The nylon links of a small robot's tracks hinge on pins, 820 a year. Each link is 58 mm wide. From the side where the pin enters, its hole is 2.9 mm for the first 8 mm and 3.2 mm in the link's other two knuckles; between them lie two knuckles of the next link, 14.4 mm long each, with holes of 3.3 mm, which must swing freely. The knuckles are 9 mm across. Track tension and a stalled motor pull with about 70 N. The pin must not wander out, nor stick out at the far side, and it runs dry on floors that are sometimes mopped.

At 820 a year, a piece cut from 3 mm wire and headed costs far less than a turned one, and no metal is wasted. Type 304 takes heading well and doesn't rust in a damp hinge.

Strength is not the question: 70 N over four shear planes of 7.1 mm² is 2.5 MPa. Wear matters more, and the pressure on the next link's knuckles is only 70 / (3 × 28.8) = 0.8 MPa, which suits a dry nylon hinge.

The head, 4.5 mm across and 1.5 high, stops the pin at the near side. Against wandering back, a diamond knurl under the head, drawn plain here, bites into the tight first knuckle. The rest stays smooth, so the next link turns on a clean surface. The shank is 57.5 mm long and ends 0.5 mm inside the link. A 0.25 mm chamfer leads it through the five knuckles.

The model, in build123d:

```python
"""Link pin."""

from functools import cache
from build123d import *

PIN_D = 3
PIN_L = 57.5
PIN_HEAD = (4.5, 1.5)
PIN_LEAD = 0.25
STANDING = (Align.CENTER, Align.CENTER, Align.MIN)
Z = Vector(0, 0, 1)


def posts(spots, way, d, length, mode=Mode.ADD):
    with Locations(*[Plane(spot, z_dir=way) for spot in spots]):
        Cylinder(d / 2, length, align=STANDING, mode=mode)


@cache
def make_link_pin():
    # A diamond knurl under the head bites into the link's first knuckle; it is drawn plain
    with BuildPart() as pin:
        posts([(0, 0, 0)], -Z, PIN_D, PIN_L)
        posts([(0, 0, 0)], Z, *PIN_HEAD)
        chamfer(pin.edges().sort_by(Axis.Z)[0], PIN_LEAD)
    return pin.part


result = make_link_pin()
```
